We need the piece that holds a motor's front ball bearing in its end shield when the shaft is pushed inward with 315 N. Take the bearing's rear face as datum. The bearing is 47 mm outside, and its seals fill the face inside about 40.6 mm and must not be touched; the shield's hub stops 0.2 mm short of the datum. Four M4 screws come through the shield on a 66 mm circle, at quarter turns, and end 4 mm past the datum. They are tightened to 1.5 N m, about 1.9 kN each. Behind, the winding's insulation starts at 7.5 mm; around it is a 98 mm bore, and a 27 mm shaft collar turns in the middle. It runs dry and warm, and 20,000 are needed yearly.

The screws arrive from the far side of the shield, so this piece has to be the nut as well as the clamp. A flat S355 ring does both: blanked, then drilled and tapped M4 in a jig, and zinc plated.

The 41 mm bore clears the seals and the turning collar, and leaves a land of about 2 mm on the bearing's outer ring, inside a 6204's 1 mm chamfer.

The clamp load sets the thickness. Four screws pull with 7.5 kN, 10.5 mm outside the edge of that land, and try to dish the ring. At 78 mm outside and 5 mm thick the stress at the bore is 6 × (7,500 × 10.5/2π)/(5² × 20.5 × ln(78/41)) = 228 MPa, before the small loss at the holes, against 355 yield. At 3 mm it would be about 630. Five millimetres also covers the full 4 mm of screw and leaves 2.5 mm to the winding's insulation.

The model, in CadQuery:

```python
"""Bearing retainer."""

import cadquery as cq

RETAINER_CIRCLE = 66
RETAINER_M = 4
BEARING_RELIEF_D = 41
RETAINER_T, RETAINER_D = 5, 78

result = (
    cq.Workplane("XY")
    .circle(RETAINER_D / 2)
    .extrude(RETAINER_T)
    .faces(">Z")
    .workplane(origin=(0, 0, RETAINER_T))
    .hole(BEARING_RELIEF_D)
    .polarArray(RETAINER_CIRCLE / 2, 0, 360, 4)
    .hole(RETAINER_M)
)
```
